The sprocket shaft of a tracked vehicle needs a housing that bolts to the outside of a 12 mm frame plate. The plate has a 70 mm opening and four M10 threads on a 100 mm circle, 35 degrees above and below the horizontal. From the plate's face outward, two 30 x 62 x 16 bearings start at 4 and 58 mm, already pressed on the shaft. A 35 x 52 x 7 lip seal closes the outer end. The shaft unit goes in from the inner side and must be held both ways. The sprocket, 113 mm from the plate, pulls sideways with up to 5 kN, and its hub starts 91 mm from the plate. Mud packs round it. The yearly need is 100.

Both bearings must lie in line, so I bore both seats in one pass: 62.02 mm straight through from the inner end to a shoulder at 74 mm. The outer rings stand still under the load, so a sliding fit is right and the shaft unit goes in by hand. The shoulder stops it outward, and a circlip in a 65 mm groove just inside the first bearing stops it inward. Beyond the shoulder a 52 mm bore takes the seal.

The housing is turned from C45 bar, and the flange is then drilled. The barrel is 78 mm outside and 84 mm long, which leaves 7 mm to the sprocket's hub. Its 8 mm wall sees under 20 MPa, so it is stiff rather than merely strong.

The flange is 120 mm across and 10 mm thick. The pull tips it with 565 N m, about 2.7 kN on each of the two far screws, well below an M10's preload. A 5 mm long pilot, 69.5 mm across, centres it in the plate.

The part in build123d (millimetres):

```python
"""Bearing housing. z = 0 is the face that bears on the drive plate."""

import math
from build123d import *

BOTH = (-1, 1)
CAP_EDGE = 2
DRIVE_BEARING = (30, 62, 16)
DRIVE_SEAL = (35, 52, 7)
DRIVE_SEAT_D = DRIVE_BEARING[1] + 0.02  # H7: the outer rings stand still under the load, and slide in by hand
PILOT_D, PILOT_PLAY, PILOT_L, FLANGE_D, FLANGE_T, FLANGE_PCD, BARREL_D, BARREL_L = 70, 0.5, 5, 120, 10, 100, 78, 84
FLANGE_ANGLE = 35  # above and below the horizontal, to match the plate's threads
INNER_SEAT, OUTER_SEAT = 4, 58  # where each bearing starts, from the flange's face
CLIP_D = 65
CLIP_GROOVE = 2.15
SHOULDER = OUTER_SEAT + DRIVE_BEARING[2]
CLEAR = {3: 3.4, 4: 4.5, 5: 5.5, 6: 6.6, 8: 9, 10: 11, 12: 13.5}


def polar(r, angle):
    return r * math.cos(math.radians(angle)), r * math.sin(math.radians(angle))


def turned(profile, rounds=()):
    """Revolves (radius, z) corners about Z; rounds are (corner's index, fillet radius)."""
    with BuildPart() as piece:
        with BuildSketch(Plane.XZ) as section:
            with BuildLine():
                Polyline(*profile, close=True)
            make_face()
            for k, radius in rounds:
                fillet(section.vertices().sort_by_distance(profile[k])[0], radius)
        revolve(axis=Axis.Z)
    return piece.part


FLANGE_HOLES = [polar(FLANGE_PCD / 2, half + way * FLANGE_ANGLE) for half in (0, 180) for way in BOTH]

seat, seal, pilot, flange, barrel = DRIVE_SEAT_D / 2, DRIVE_SEAL[1] / 2, (PILOT_D - PILOT_PLAY) / 2, FLANGE_D / 2, BARREL_D / 2
groove = INNER_SEAT - CLIP_GROOVE
profile = [(seat + 0.5, -PILOT_L), (pilot - 0.5, -PILOT_L), (pilot, 0.5 - PILOT_L), (pilot, 0), (flange - 0.5, 0), (flange, 0.5), (flange, FLANGE_T - 0.5),
           (flange - 0.5, FLANGE_T), (barrel, FLANGE_T), (barrel, BARREL_L - 1), (barrel - 1, BARREL_L), (seal + 0.5, BARREL_L), (seal, BARREL_L - 0.5),
           (seal, SHOULDER), (seat, SHOULDER), (seat, INNER_SEAT), (CLIP_D / 2, INNER_SEAT), (CLIP_D / 2, groove), (seat, groove), (seat, 0.5 - PILOT_L)]
with BuildPart() as housing:
    add(turned(profile, [(8, CAP_EDGE)]))
    with Locations(*[(x, y, FLANGE_T) for x, y in FLANGE_HOLES]):
        Hole(CLEAR[10] / 2, FLANGE_T)

result = housing.part
```
